A current sensor needs 1,000 turns of enamelled wire round one leg of its iron core. This part carries the winding and insulates it from the iron.

- Core leg: 7 mm wide, 8 mm high, stacked from sheets, so the height may vary by a few tenths. The part slides on from one end.
- Wire: 0.315 mm, 0.35 mm over its enamel, wound by machine. The start must leave from the bottom layer without being crushed.
- Room in the housing: 30.6 mm along the leg, 20.6 mm across its width, 21.2 mm across its height. A resin coat of 0.5 mm over winding and flange edges must also fit.
- Temperature: 110 °C for minutes, about 100 °C for hours.
- Flame-retardant.
- 50,000 a year.

Thin walls that must stay stiff at 110 °C under a tight winding call for glass-filled, flame-retardant PBT. It is injection moulded, parted along its axis, with a slide from each end for the bore.

The length is 30 mm with 1 mm flanges, so 28 mm is left for wire: 80 turns a layer. 13 layers hold 1,040 turns in a build of 4.6 mm. On a barrel of 9.4 x 10.6 mm that gives flanges of 18.6 x 19.8 mm, and the resin still fits the housing.

The bore is 7.2 x 8.6 mm at its middle and widens slightly to both ends for the slides. The extra height takes up the stack's variation. The barrel's wall is about 1 mm.

The barrel's edges are rounded for the wire, and the flanges' corners follow the winding. Two shallow grooves in one flange's inner face, on opposite sides of the barrel, offer the start of the wire a way out past the layers above.

The model, in OpenSCAD:

```openscad
// Bobbin.

$fn = 96;

PLAY = 0.2;
CORE_W = 7;
SHEET = 0.5;
SHEETS = 16;
CORE_Z = SHEET * SHEETS / 2;
STACK_PLAY = 0.3;
BOBBIN_L = 30;
BARREL = [9.4, 10.6];
FLANGE_T = 1;
BUILD = 4.6;
COIL = [for (size = BARREL) size + 2 * BUILD];
eps = 0.01;

// Rectangular prism whose sides lean inward by taper degrees.
module tapered(size, height, taper) {
    linear_extrude(height = height,
                   scale = [for (s = size) 1 - 2 * height * tan(taper) / s])
        square(size, center = true);
}

// Half the bore, widening toward the -X end.
module bobbin_bore() {
    spread = (BOBBIN_L + 2 * eps) * tan(0.6);
    translate([-BOBBIN_L / 2 - eps, 0, 0])
        rotate([90, 0, 90])
            tapered([CORE_W + PLAY + spread, 2 * (CORE_Z + STACK_PLAY) + spread],
                    BOBBIN_L / 2 + 2 * eps, 0.6);
}

module coil_form(length) {
    r = BUILD + 0.6;
    rotate([90, 0, 90])
        linear_extrude(height = length, center = true)
            offset(r = r)
                square([COIL[0] - 2 * r, COIL[1] - 2 * r], center = true);
}

// Barrel outline, widest at mid-height, with rounded corners.
module barrel_profile(width) {
    h = BARREL[1] / 2;
    w = width / 2;
    top = w - h * tan(0.6);
    offset(r = 0.6)
        offset(delta = -0.6)
            polygon([[w, 0], [top, h], [-top, h], [-w, 0], [-top, -h], [top, -h]]);
}

module barrel() {
    intersection() {
        rotate([90, 0, 90])
            linear_extrude(height = BOBBIN_L, center = true)
                barrel_profile(BARREL[0]);
        rotate([90, 0, 0])
            linear_extrude(height = COIL[0], center = true)
                barrel_profile(BOBBIN_L - FLANGE_T);
    }
}

module flanges() {
    for (s = [-1, 1])
        translate([s * (BOBBIN_L - FLANGE_T) / 2, 0, 0])
            hull()
                for (m = [0, 1])
                    mirror([0, 0, m])
                        tapered([FLANGE_T, COIL[0]], COIL[1] / 2, 0.5);
}

// groove for the winding's start
module groove() {
    translate([FLANGE_T - BOBBIN_L / 2 - 0.7 / 2, -1 / 2, BARREL[1] / 2])
        cube([0.7, 1, COIL[1] - BARREL[1] / 2]);
}

difference() {
    intersection() {
        union() {
            barrel();
            difference() {
                flanges();
                groove();
                mirror([0, 0, 1]) groove();
            }
        }
        coil_form(BOBBIN_L + 2 * eps);
    }
    bobbin_bore();
    mirror([1, 0, 0]) bobbin_bore();
}
```
